Waste water from a rinse dryer runs through a small open box, where a probe measures its resistivity. You are designing the box's floor.

Looking from the machine's front, measure right and back from the box's left front corner.
- Four polypropylene walls, 6.35 mm thick, stand on the floor. Their outside measures 165 × 72 mm, and their rim is 105.5 mm above the floor's upper face.
- A polypropylene screen, 6.35 mm thick, crosses from front to back at 77 mm and stands on the upper face.
- The probe screws in from below at 137 mm right, 40 mm back. It has a 3/4 in pipe thread of 1.814 mm pitch and weighs 160 g. Its cell must stand in the water.

A blocked drain fills the box to its rim. The water is deionised, at times warm, with traces of dilute acid. Nothing may drip past the probe. Quantity: 150 a year.

Two joints decide this plate: the welded seam under the walls and the probe's thread. Polypropylene suits both, since the walls are polypropylene and the water attacks it no more than them.

**Thickness.** I use 9.5 mm sheet, not the walls' 6.35 mm. The thread then has 9.5 / 1.814 = 5.2 turns in the plastic; the thinner sheet would give 3.5. The probe is sealed with PTFE tape.

**Edge.** The plate is 165 × 72 mm, flush with the walls outside. A rebate 6.45 mm wide and 1.5 mm deep runs round the upper face. The walls stand in it against the raised middle, so the box is square before the welding starts.

**Load.** Full to the rim, the box holds 152 × 59 × 105.5 mm, about 0.95 litre or 9 N, which is little for a plate this small.

Outline, rebate and hole are routed from above; the pipe thread is tapped afterwards in a jig.

The part in CadQuery (millimetres):

```python
"""Drain box floor."""

import cadquery as cq

WALL = 6.35  # 1/4 in polypropylene
PANEL = 9.5  # 3/8 in polypropylene
PIPE = 26.7
DADO = 1.5
REBATE = WALL + 0.1
STAND_D = 600
BOX_X = -47
BOX_W = 165
BOX_D = 72
DOWN_Y = 640
PROBE_X = 90

part = (
    cq.Workplane("XY")
    .box(BOX_W, BOX_D, PANEL - DADO, centered=False)
    .union(
        cq.Workplane("XY", origin=(REBATE, REBATE, 0))
        .box(BOX_W - 2 * REBATE, BOX_D - 2 * REBATE, PANEL, centered=False)
    )
)
part = (
    part.faces(">Z")
    .workplane(origin=(PROBE_X - BOX_X, DOWN_Y - STAND_D, PANEL))
    .hole(PIPE)  # 3/4 in pipe thread for the probe
)

result = part
```
